A flip-up stop arm needs an axle that is clamped solid while the arm stays free to turn.

Measured from the floor of a round seat, 14.5 mm wide and 4.1 mm deep, in an aluminium body:
- an M6 screw on the axis pulls a flat washer against the axle's outer end with 6.7 kN;
- the arm is 14 mm thick, with a reamed 10 mm H7 bore that is anodised afterwards; it must run 0.1 mm clear of the body's end face and lie against the washer;
- a wave washer, 0.7 mm high as fitted, and a 1 mm thrust washer, both 10.5 mm bore and 14 mm outside, push the arm outward and need a shoulder to stand on;
- boards load the arm with up to 12.3 N·m, tilting it on the axle, and the joint to the body must not open;
- 50,000 flips, greased, with wood dust about.

1,500 a year.

The length follows from the stack: 4.1 mm of seat, 0.1 mm of gap and 14 mm of arm make 18.2 mm. It is held to 0.02 mm, because it sets the squeeze on the arm whatever the screw's torque.

The journal is 9.97 mm, a play of 0.03 mm of which the bore's anodising takes about half. With a 6.2 mm bore for the screw, bending gives 149 MPa and the clamp load 139 MPa. Free-cutting steel, yielding at about 410 MPa, carries that, and it turns well from bar. It is blackened against rust.

A foot, 14 x 2.5 mm, is the shoulder for the washers. It also widens the joint: on the bare journal's end the seat would open at about 11 N·m, on the foot at about 13.6. A 0.4 mm fillet eases the corner between foot and journal.

The part in FreeCAD (millimetres):

```python
"""Pivot sleeve."""

import FreeCAD as App
import Part
from FreeCAD import Vector

ARM_T = 14
PIVOT_BORE = 10  # reamed
JOURNAL_D = PIVOT_BORE - 0.03  # the anodising in the bore takes up half of this play
SLEEVE_BORE, FOOT_D, FOOT_T, SLEEVE_EDGE, SLEEVE_ROOT_R = 6.2, 14, 2.5, 0.3, 0.4
THRUST_T = 1
WAVE_FITTED = 0.7
SLEEVE_L = FOOT_T + WAVE_FITTED + THRUST_T + ARM_T


def rims(part):
    """The edges of both end faces."""
    faces = sorted(part.Faces, key=lambda f: f.CenterOfMass.z)
    return faces[0].Edges + faces[-1].Edges


foot = Part.makeCylinder(FOOT_D / 2, FOOT_T)
journal = Part.makeCylinder(JOURNAL_D / 2, SLEEVE_L - FOOT_T, Vector(0, 0, FOOT_T))
sleeve = foot.fuse(journal).removeSplitter()

root = [
    e
    for e in sleeve.Edges
    if isinstance(e.Curve, Part.Circle)
    and abs(e.Curve.Radius - JOURNAL_D / 2) < 1e-4
    and abs(e.Curve.Center.z - FOOT_T) < 1e-4
]
sleeve = sleeve.makeFillet(SLEEVE_ROOT_R, root)
sleeve = sleeve.makeChamfer(SLEEVE_EDGE, rims(sleeve))
sleeve = sleeve.cut(Part.makeCylinder(SLEEVE_BORE / 2, SLEEVE_L + 2, Vector(0, 0, -1)))

result = sleeve
Part.show(result)
```
